A wall-hung motor controller needs a left and a right wall, 300 a year in all. Each runs 221 mm from the mounting frame to the front rim and stands between covers whose inner faces are 127 mm apart. Measured from the wall's middle, M3 cover screws enter at ±75.5 mm along and ±57.2 mm up. On the right wall only, four M3 screws for a circuit board pass at ±75.5 and ±38 mm. Cover flanges hide everything beyond ±52 mm up. The end plates' flanges lie flat against the inner face, within 25 mm of the ends. The box loses 7 W by free convection at up to 40 °C, and no opening may pass a 12.5 mm ball. A hand may push with 100 N at the front edge.

Left and right differ only in the four board holes. Putting those in both walls makes one blank and one punching program for all 300, and the spare holes on the left are only 4.2 mm.

The wall is flat 1.5 mm aluminium 5052, punched on a turret press. At 124.5 mm high it leaves 1.25 mm to each cover. The cover holes are also 4.2 mm, the size for M3 clinch nuts, because the sheet itself would hold only three turns of thread.

Air passes through 224 holes of 3.2 mm, 1,800 mm² a wall, far too small for the ball. They stand in 16 staggered rows of 14 within about ±33 mm of the middle, clear of the flanges and the board screws. The stagger leaves 1.5 mm of metal between neighbours in every direction, equal to the sheet, so a cluster tool can punch them in groups.

The model, in CadQuery:

```python
"""Side wall."""

import cadquery as cq

DEPTH = 221
HEIGHT = 130
SHEET = 1.5
WALL_H = 124.5
SCREW_SPAN, SCREW_DROP = 151, 7.8
POST_SPAN = 76
M3_CLINCH = 4.2
VENT_D, VENT_PITCH, VENT_RISE, VENT_COLUMNS, VENT_ROWS = 3.2, 4.7, 4.07, 14, 16

# Both walls are one blank: the right one's four inner holes take the screws of the board's standoffs
wall = cq.Workplane("XY").rect(DEPTH, WALL_H).extrude(SHEET)
for span in (POST_SPAN, HEIGHT - 2 * SCREW_DROP):
    wall = (
        wall.faces(">Z")
        .workplane(origin=(0, 0, SHEET))
        .rarray(SCREW_SPAN, span, 2, 2)
        .hole(M3_CLINCH)
    )
for x, y in ((-VENT_PITCH / 4, VENT_RISE / 2), (VENT_PITCH / 4, -VENT_RISE / 2)):
    wall = (
        wall.faces(">Z")
        .workplane(origin=(x, y, SHEET))
        .rarray(VENT_PITCH, 2 * VENT_RISE, VENT_COLUMNS, VENT_ROWS // 2)
        .hole(VENT_D)
    )

result = wall
```
